Needed 10,000 times a year, this cover shuts a servo motor's encoder off from coolant splash to IP65. It stands on a 0.5 mm gasket on a plate 80 mm square, which has a centring rim 66 mm across and 2.1 mm high above the squeezed gasket, M3 threads on a 77 mm circle at 60° and every 90°, and four open screw counterbores of 7.5 mm on an 82 mm circle at 31° that the gasket must also seal. These angles run anticlockwise from the right, seen from behind. Measured from the cover's front rim, the encoder, 50 mm across, reaches 38 mm back with a loop of wires 62 mm across round it, and a cable outlet of 34 × 20 mm sits on top, centred at 13.6 mm, with M3 screws at ±12.4 across and ±5.4 along and two leads 8.8 mm apart passing down; the cover may reach 60 mm back and must leave a 10 mm diameter free round each of four lines on the diagonals, 45 mm from the axis, for mounting screws.

A closed box with thin walls, bosses and one open side draws straight off a core, so it is die-cast in A380. Draft is 1° outside and 1.5° inside, and the wall is 2.5 mm at the rim. At 42.6 mm long it leaves 2.1 mm behind the encoder.

Eight bosses stand in the corners. Four take the M3 screws. The other four press the gasket round the open counterbores, which a thin wall would leave unsupported. All eight are cored from behind to a 4.5 mm floor, which avoids thick lumps and sinks the screw heads. Their inner sides also centre the cover on the plate's rim, with up to 0.2 mm of play.

The drafted roof drops from 40 to about 39.26 mm above the axis, so a flat milled at 39.2 mm gives the outlet a true seat. The roof is thicker than the other walls, giving its screws about 4 mm of thread. A slot of 16.8 × 8 mm passes both leads' plugs and cores.

The model, in CadQuery:

```python
"""Encoder cover."""

from math import cos, hypot, radians, sin, sqrt, tan
import cadquery as cq

FRAME = 80
HALF = FRAME / 2
NOTCH = 26  # half width of each face; the corners are notched for the mounting screws
NOTCH_ROOT = 30  # where a notch's wall meets its 45 degree floor
EDGE_R = 0.8
DRAFT, CORE_DRAFT = 1, 1.5
FLANGE_T, HOUSING_L, PLATE_T, BRAKE_HOUSING_L, BODY_L = 9, 92, 6, 35, 191
GASKET_GAP = 0.4
REAR_SHIELD_Z = FLANGE_T + HOUSING_L
BRAKE_HOUSING_Z = REAR_SHIELD_Z + PLATE_T
ENCODER_PLATE_Z = BRAKE_HOUSING_Z + BRAKE_HOUSING_L
COVER_Z = ENCODER_PLATE_Z + PLATE_T + GASKET_GAP
COVER_L = BODY_L - COVER_Z
CLEAR = {2.5: 2.9, 3: 3.4, 4: 4.5}  # clearance holes
COVER_WALL, COVER_PCD, COVER_ANGLE = 2.5, 77, 60
WELL_D, WELL_FLOOR, WELL_BOSS_D = 6.2, 4.5, 10.6
COVER_FLAT_Y, COVER_TOP_WALL, COVER_BLEND = 39.2, 4.5, 0.6
SIGNAL_Z = 162
SIGNAL_W = 34
SIGNAL_SCREW_X, SIGNAL_SCREW_Y, SIGNAL_CABLE_X = 12.4, 5.4, 4.4
SIGNAL_SLOT_W = 8


def polar(r, angle):
    return r * cos(radians(angle)), r * sin(radians(angle))


def circle_of(pcd, count, first):
    return [polar(pcd / 2, first + k * 360 / count) for k in range(count)]


def lean(height, angle=DRAFT):
    return height * tan(radians(angle))


COVER_HOLES = circle_of(COVER_PCD, 4, COVER_ANGLE)
BLIND_WELLS = [(y, x) for x, y in COVER_HOLES]
SIGNAL_SCREWS = [(s * SIGNAL_SCREW_X, t * SIGNAL_SCREW_Y) for t in (-1, 1) for s in (-1, 1)]


def corner_arcs(points, radius):
    """Start, middle and end of the arc that rounds each corner of an outline."""
    arcs = []
    for k, point in enumerate(points):
        corner = cq.Vector(*point)
        back, on = [(cq.Vector(*other) - corner).normalized() for other in (points[k - 1], points[(k + 1) % len(points)])]
        half = back.getAngle(on) / 2
        arcs.append((corner + back * (radius / tan(half)), corner + (back + on).normalized() * (radius / sin(half) - radius), corner + on * (radius / tan(half))))
    return arcs


def rounded(points, radius, z=0):
    arcs = corner_arcs(points, radius)
    edges = [edge for k, arc in enumerate(arcs) for edge in (cq.Edge.makeLine(arcs[k - 1][2], arc[0]), cq.Edge.makeThreePointArc(*arc))]
    return cq.Wire.combine(edges)[0].moved(cq.Location((0, 0, z)))


def quartered(quarters):
    """One outline from four quarters, each given as if it faced +x."""
    turns = [lambda x, y: (x, y), lambda x, y: (-y, x), lambda x, y: (-x, -y), lambda x, y: (y, -x)]
    return [turn(*point) for turn, quarter in zip(turns, quarters) for point in quarter]


def frame_outline(inset=0):
    half, notch, root = HALF - inset, NOTCH - inset, NOTCH_ROOT - inset * (sqrt(2) - 1)
    return quartered([[(half, -notch), (half, notch), (root, notch), (notch, root)]] * 4)


COVER_STOCK = 0.8
SIGNAL_SEAT = SIGNAL_Z - COVER_Z
COVER_FLAT_W = SIGNAL_W + 2


def cover_room_section(z):
    """Inside the walls, less the thicker top wall that takes the outlet's screws, the four screw bosses, and four that press the gasket round the tie screws' heads."""
    taper = lean(z, CORE_DRAFT)
    points = frame_outline(COVER_WALL + taper)
    side = 2 * (WELL_BOSS_D + taper)
    boss_r = WELL_BOSS_D / 2 + taper
    boss = cq.Sketch().rect(side, side).vertices().fillet(boss_r).reset()
    # each boss fills its corner
    corners = [(x + WELL_BOSS_D / 2, y + WELL_BOSS_D / 2) for x, y in (COVER_HOLES[0], BLIND_WELLS[0])]

    def is_sharp(vertex):
        """Whether a vertex is a true corner, not the smooth end of a boss's arc."""
        return all(hypot(vertex.X - x, vertex.Y - y) > boss_r + 0.01 for x, y in COVER_HOLES + BLIND_WELLS)

    sketch = (
        cq.Sketch()
        .polygon([*points, points[0]])
        .push([(0, HALF - COVER_TOP_WALL - taper + FRAME / 2)])
        .rect(FRAME, FRAME, mode="s")
        .reset()
        .push(quartered([corners] * 4))
        .face(boss, mode="s")
        .reset()
        .vertices()
        .filter(is_sharp)
        .fillet(COVER_BLEND)
        .reset()
    )
    return sketch.moved(cq.Location((0, 0, z)))


room = (
    cq.Workplane("XY")
    .placeSketch(cover_room_section(0), cover_room_section(COVER_L - COVER_WALL))
    .loft(ruled=True)
)

well = cq.Solid.makeCone(
    WELL_D / 2, WELL_D / 2 + lean(COVER_L - WELL_FLOOR, CORE_DRAFT), COVER_L - WELL_FLOOR
)
wells = (
    cq.Workplane("XY", origin=(0, 0, WELL_FLOOR))
    .pushPoints(COVER_HOLES + BLIND_WELLS)
    .eachpoint(lambda loc: well.moved(loc))
)

screw_holes = cq.Workplane("XY").pushPoints(COVER_HOLES).circle(CLEAR[3] / 2).extrude(WELL_FLOOR)

# a flat seat for the outlet, its cable slot and four M3 holes
seat = (
    cq.Workplane("XZ", origin=(0, COVER_FLAT_Y, 0))
    .rect(COVER_FLAT_W, 2 * COVER_L)
    .extrude(-1)
)
cable_slot = (
    cq.Workplane("XZ", origin=(0, COVER_FLAT_Y, 0))
    .center(0, SIGNAL_SEAT)
    .slot2D(2 * SIGNAL_CABLE_X + SIGNAL_SLOT_W, SIGNAL_SLOT_W)
    .extrude(8)
)
signal_holes = (
    cq.Workplane("XZ", origin=(0, COVER_FLAT_Y, 0))
    .pushPoints([(x, SIGNAL_SEAT + y) for x, y in SIGNAL_SCREWS])
    .circle(3 / 2)
    .extrude(8)
)

casting = cq.Solid.makeLoft(
    [
        rounded(frame_outline(-lean(COVER_STOCK)), EDGE_R, -COVER_STOCK),
        rounded(frame_outline(lean(COVER_L)), EDGE_R, COVER_L),
    ],
    True,
)
stock = cq.Workplane("XY").rect(2 * FRAME, 2 * FRAME).extrude(-2 * COVER_STOCK)

result = (
    cq.Workplane(obj=casting)
    .clean()
    .edges()
    .filter(lambda edge: edge.Center().z > COVER_L - 0.01)
    .chamfer(0.5)
    .cut(stock)
    .cut(room)
    .cut(wells)
    .cut(screw_holes)
    .cut(seat)
    .cut(cable_slot)
    .cut(signal_holes)
)
```
